Inside a floor robot, dust from the left wheel's well must not reach the electronics. The cover over that well also limits the wheel's swing arm. Datum: robot's centre on the floor; x outboard, y rearward, z up.

- Tyre: 64.6 x 15 mm, centred at x = 110; axle raised at y = 12, z = 32.
- Arm: pivots on a 28.6 mm sleeve at y = -39, z = 27, x = 88.5 to 118.5. Its gear case, 15.4 mm in radius round the axle, reaches x = 136. Stop it raised, and after 22.6 degrees of drop.
- Its horn has a 3.5 mm tip radius, 27.5 mm from the pivot, at x = 118.5 to 121.4. With the arm raised it leans 11 degrees forward of upright.
- Hold the spring's rear hook at (125, 26), z = 54, against about 4.3 N, and a 13 x 6 mm microswitch that the horn's finger (3 mm thick, x = 110.5 to 118.5) presses at full drop.
- Chassis bosses for 2.9 mm screws, tops at z = 27: (85, -58.5), (93.5, -17), (110, 53), (129, 43). The first and third have 5 mm spigots.
- A foot's load arrives from a pad at (110, 12), z = 66.9.
- The chassis's well opens at z = 27: x = 101 to 119, y = -23 to 45.5 for the tyre; x = 118.2 to 137, y = -28.5 to 36 for the gear case, less the corner cut off from (130.3, -28.5) to (137, -23.5); x = 118.2 to 128.5, y = -54 to -26 for the case's nose at the pivot.
- The bumper's end, pushed in, reaches (142.5, -24.5); leave it 4 mm.
- 100,000 a year.

This is one ABS moulding with 1.5 mm walls, because shield, stops and mounts all have to keep their place relative to the pivot.

An arch of 33.3 mm inner radius clears the tyre by 1 mm. Its crown reaches z = 66.8, just under the pad. Beside it, the roof over the gear case lies at 32 + 15.4 = 47.4 mm, where the raised case meets it. That is the upper stop, and it lets a foot's load pass on into the wheel. A block in the horn's path ends the drop. A half-round cap closes over the sleeve.

The spring's post is 4.5 mm thick and stands 5 mm proud of the roof at the hook: 4.3 N x 5 mm on 8.9 mm³ is 2.4 MPa. It rises 8 mm past the hook and takes a retaining screw. Two pegs place the switch on a shelf.

Three of the four screw ears have rims for stiffness. The spigot by the pivot fits closely and places the hood; the other has more play and only lines it up. The front opening's edges lean by 4 degrees, so the mould halves shut there without a slide. Carried up to the roof at z = 47.4, that opening would stay free above the raised gear case, 4.7 mm high and 10 mm wide, and let dust through to the electronics. So the wall over it comes down to z = 43.2, which leaves 0.5 mm over the case. The drop stop's block runs down to the same height, and the wall there is flush with its front. If the block only stood on the roof, its foot would overhang the rounded edge by 0.9 mm and leave an undercut. Some dust can still pass round the case, most of all while the wheel hangs down; this needs a test.

CAD program (CadQuery, mm):

```python
"""Left wheel hood."""

import math
import cadquery as cq

THIN = 1.5
DRAFT, RIB = 1, 0.6  # RIB: draft of ribs, bosses and bores
SHUT_OFF = 4  # draft where a mould's cavity shuts on its core
THIN_R = THIN / 2
ROOT_R = 0.6
CLEAR = 3.2
SMALL_PILOT = 1.75
SIDES = (1, -1)
DECK = 70
PEG = 3
WHEEL_STAGES = [(12, 36, 0.5), (12, 34, 0.5), (12, 34, 0.5), (14, 40, 0.6)]


def centres(stages):
    """Where the shafts of a train lie along its line, from the motor's."""
    return [sum(m * (a + b) / 2 for a, b, m in stages[:k]) for k in range(len(stages) + 1)]


TRACK = 220
AXLE_Y = 12
TYRE_D = 64
TYRE_W = 15
WHEEL_SHAFTS = centres(WHEEL_STAGES)
ARM, PIVOT_Z, DROP = WHEEL_SHAFTS[-1], 27, 20
ARM_RISE = math.degrees(math.asin((TYRE_D / 2 - PIVOT_Z) / ARM))
ARM_SWING = ARM_RISE + math.degrees(math.asin((PIVOT_Z + DROP - TYRE_D / 2) / ARM))
PIVOT_Y, GEAR_FACE = AXLE_Y - ARM * math.cos(math.radians(ARM_RISE)), TRACK / 2 + TYRE_W / 2 + 1
SLEEVE_D, SLEEVE_L, CASE_R = 28.6, 30, 15.4
HORN, HORN_LEAN, HORN_TIP = 27.5, 11, 3.5
SPRING_X = 125
SPRING_POST_Y = 26
SPRING_PEG = 4.4
SPRING_POST_OVER = 8
SPRING_PILOT = 7.5
WELLS = [(101, 119, -23, 45.5), (118.2, 137, -28.5, 36), (118.2, 128.5, -54, -26)]  # tyre, gear pod, case nose
POD_CORNER = (6, 4.5)  # cut off the pod's well, so that the bumper's end has 4 mm of room
HOOD_SCREWS, HOOD_SHELF, DROP_SWITCH_X = [(85, -58.5), (93.5, -17), (110, 53), (129, 43)], 51, 109
HOOD_EAR, HOOD_RIM, HOOD_SPIGOT, HOOD_R = 3, 8, (5, 1.2), TYRE_D / 2 + 1.3  # its ears' floor and rim, the spigots that place it, the room over the tyre


def polar(r, angle, centre=(0, 0)):
    return centre[0] + r * math.cos(math.radians(angle)), centre[1] + r * math.sin(math.radians(angle))


def lean(height, draft=DRAFT):
    return height * math.tan(math.radians(draft))


HORN_UP = polar(HORN, 90 + HORN_LEAN, (PIVOT_Y, PIVOT_Z))  # y, z of the horn's peg with the wheel up
HORN_DOWN = polar(HORN, 90 + HORN_LEAN - ARM_SWING, (PIVOT_Y, PIVOT_Z))
SPRING_POST_TOP = HORN_UP[1] + SPRING_POST_OVER
DROP_SWITCH_Y = HORN_DOWN[0] + PEG / 2 + 6.1  # pressed midway between switching point and stop


def box(x0, x1, y0, y1):
    return cq.Workplane().moveTo((x0 + x1) / 2, (y0 + y1) / 2).rect(x1 - x0, y1 - y0)


def hull(circles, grow=0, plane="XY"):
    """The outline round circles (x, y, r) that are listed anticlockwise."""
    circles = [(x, y, r + grow) for x, y, r in circles]
    pairs = list(zip(circles, circles[1:] + circles[:1]))
    normals = [math.degrees(math.atan2(b[1] - a[1], b[0] - a[0]) - math.acos((a[2] - b[2]) / math.dist(a[:2], b[:2]))) for a, b in pairs]
    outline = cq.Workplane(plane).moveTo(*polar(circles[0][2], normals[0], circles[0]))
    for (a, b), out, onward in zip(pairs, normals, normals[1:] + normals[:1]):
        outline = outline.lineTo(*polar(b[2], out, b)).threePointArc(
            polar(b[2], out + (onward - out) % 360 / 2, b), polar(b[2], onward, b)
        )
    return outline.close()


def well_plan(grow=0):
    """The gear pod's well."""
    x0, x1, y0, y1 = WELLS[1]
    corner = [(x1 - 1 - POD_CORNER[0], y0 + 1), (x1 - 1, y0 + 1 + POD_CORNER[1])]
    return hull([(*at, 1) for at in ((x0 + 1, y0 + 1), *corner, (x1 - 1, y1 - 1), (x0 + 1, y1 - 1))], grow)


def pad(plan, z0, z1, draft=DRAFT, edge=0):
    """Extrudes a plan from z0 to z1, narrowing by the draft as it goes. edge: the radius round its end."""
    solid = plan.extrude(abs(z1 - z0), taper=draft)
    if edge:
        solid = solid.faces(">Z").edges().fillet(edge)
    if z1 < z0:
        solid = solid.mirror("XY")
    return solid.translate((0, 0, z0))


def cone(d, at, z0, z1, draft):
    """A round of diameter d at z0 that narrows toward z1."""
    height = abs(z1 - z0)
    return cq.Solid.makeCone(d / 2, d / 2 - lean(height, draft), height, cq.Vector(*at, z0), cq.Vector(0, 0, z1 - z0))


def lead_in(d, at, z0, z1, lead=0.3):
    """The cone that chamfers a hole's mouth at z0."""
    return cone(d + 2 * lead, at, z0, z0 + math.copysign(lead + 0.2, z1 - z0), 45)


def sleeve_seat(grow, x0, x1):
    """A cone round the swing arm's sleeve, from x0 to x1: the cap's outside or, with grow 0, the room in it."""
    radii = [SLEEVE_D / 2 + 0.15 + grow - lean(GEAR_FACE - x, DRAFT / 2) for x in (x0, x1)]
    plane = cq.Plane((x0, PIVOT_Y, PIVOT_Z), (0, 1, 0), (1, 0, 0))
    return cq.Solid.makeCone(*radii, x1 - x0).moved(plane.location)


HOOD_PLACED = [HOOD_SCREWS[0], HOOD_SCREWS[2]]  # these two bosses end in spigots


def hood_body(grow):
    """The wheel hood's outside (grow: its wall) or the room under it."""
    (x0, x1, _, _), r, roof = WELLS[0], HOOD_R + grow, TYRE_D / 2 + CASE_R + grow
    arch = hull([(AXLE_Y, TYRE_D / 2, r), (AXLE_Y - r + 0.8, 20, 1), (AXLE_Y + r - 0.8, 20, 1)], plane="YZ")
    body = (
        arch.extrude(x1 - x0 + 6)
        .translate((x0 - 3, 0, 0))
        .intersect(pad(box(x0 - grow, x1 + grow, -60, 60), PIVOT_Z, DECK))
        .edges()
        .filter(lambda e: e.Center().z > PIVOT_Z + 1 and abs(e.Center().x - TRACK / 2) > TYRE_W / 2)
        .fillet(THIN_R + grow)
        .union(pad(well_plan(grow), PIVOT_Z, roof, RIB, edge=ROOT_R + grow))
    )
    shelf = box(x0 + 2 - grow, x1 - 2.8 + grow, DROP_SWITCH_Y - 4 - grow, 0)
    body = body.union(pad(shelf, PIVOT_Z, HOOD_SHELF - THIN + grow, edge=0 if grow else THIN_R))
    if grow:  # where the pod's roof meets the arch
        near = cq.Vertex.makeVertex(x1, AXLE_Y, roof)
        body = body.newObject([min(body.edges().vals(), key=lambda e: e.distance(near))]).fillet(THIN_R)
    return body


HOOD_INBOARD = GEAR_FACE - SLEEVE_L - 1.5
MOUTH_TOP = 43.2  # the front opening ends 0.5 over the raised gear case, to keep dust in


def hood_skin():
    """The hood as a solid, with the cap over the arm's pivot."""
    return hood_body(THIN).union(cq.Workplane(obj=sleeve_seat(THIN, HOOD_INBOARD, WELLS[2][0] - 0.1)))


def hood_mouth():
    """Passes the gear case's nose. Its edges lean by the mould's shut-off."""
    (nose_in, nose_out, _, _), front, ceiling = WELLS[2], WELLS[1][2], TYRE_D / 2 + CASE_R
    reach = lean(ceiling - PIVOT_Z, SHUT_OFF)
    mouth = pad(box(nose_in - 4, nose_out + 4, front - 4, front + 2), PIVOT_Z, MOUTH_TOP)
    return mouth.intersect(pad(box(nose_in + 0.1 - reach, nose_out + reach, -60, 0), PIVOT_Z, ceiling, SHUT_OFF))


def make_left_hood():
    """Keeps dust off the electronics, caps the arm's pivot, ends its swing, and carries spring and drop switch."""
    roof, nose_in = TYRE_D / 2 + CASE_R + THIN, WELLS[2][0]
    roots = [(HOOD_INBOARD + 3, PIVOT_Y - SLEEVE_D / 2, 3), (WELLS[0][0] + 1, HOOD_SCREWS[1][1], 5.2), (TRACK / 2, WELLS[0][3] - 2, 7), (HOOD_SCREWS[3][0], WELLS[1][3] - 1, 6)]
    hood = pad(hull([(*HOOD_SCREWS[0], 3.8), roots[0]]), PIVOT_Z, PIVOT_Z + HOOD_EAR, 0)
    for screw, root in zip(HOOD_SCREWS[1:], roots[1:]):  # ears with a rim
        hood = hood.union(pad(hull([(*screw, 5), root]), PIVOT_Z, PIVOT_Z + HOOD_RIM))
        hood = hood.cut(pad(hull([(*screw, 5), root], -1.3), PIVOT_Z + HOOD_RIM, PIVOT_Z + HOOD_EAR, edge=ROOT_R))
    hood = hood.union(hood_skin())
    hood = hood.cut(cq.Workplane().box(400, 400, PIVOT_Z, centered=(True, True, False)))

    # The drop stop's block runs down into the mouth, so that no undercut stays below it; room and mouth are then cut from it
    stop = box(nose_in, nose_in + 2.8, HORN_DOWN[0] + HORN_TIP - 0.11, -20)
    hood = (
        hood.union(pad(stop, MOUTH_TOP - 0.5, HORN_DOWN[1] + 2, RIB))
        .cut(hood_body(0))
        .cut(sleeve_seat(0, HOOD_INBOARD - 5, GEAR_FACE + 1))
        .cut(hood_mouth())
    )
    finger = box(nose_in - 9, nose_in + 1, HORN_UP[0] - 2.2, HORN_UP[0] + 2.2)
    hood = hood.cut(pad(finger, PIVOT_Z + 5, roof, RIB))  # passes the horn's finger

    spring = (SPRING_X, SPRING_POST_Y)
    foot = cq.selectors.BoxSelector(
        (SPRING_X - SPRING_PEG, SPRING_POST_Y - SPRING_PEG, roof - 0.1),
        (SPRING_X + SPRING_PEG, SPRING_POST_Y + SPRING_PEG, roof + 0.1),
        boundingbox=True,
    )
    hood = (
        hood.union(pad(cq.Workplane().pushPoints([spring]).circle((SPRING_PEG + 0.1) / 2), roof, SPRING_POST_TOP, RIB))
        .edges(foot)
        .fillet(ROOT_R)
        .cut(cone(SMALL_PILOT, spring, SPRING_POST_TOP, SPRING_POST_TOP - SPRING_PILOT, RIB))
        .cut(lead_in(SMALL_PILOT, spring, SPRING_POST_TOP, SPRING_POST_TOP - SPRING_PILOT))
    )

    pins = cq.Workplane(origin=(0, 0, HOOD_SHELF)).pushPoints([(DROP_SWITCH_X + s * 3.25, DROP_SWITCH_Y) for s in SIDES])
    hood = hood.union(pins.circle(1.92 / 2).extrude(5.4))  # 13 x 6 microswitch

    floor = cq.Workplane(origin=(0, 0, PIVOT_Z))
    hood = hood.cut(floor.pushPoints(HOOD_SCREWS).circle(CLEAR / 2).extrude(HOOD_EAR))
    for place, play in zip(HOOD_PLACED, (0.15, 0.4)):  # the one by the pivot places the hood, the other lines it up
        d = HOOD_SPIGOT[0] + play
        seat = cq.Workplane(origin=(*place, PIVOT_Z)).circle(d / 2).extrude(HOOD_SPIGOT[1] + 0.1)
        hood = hood.cut(seat).cut(lead_in(d, place, PIVOT_Z, PIVOT_Z + HOOD_SPIGOT[1]))
    return hood


result = make_left_hood()
```
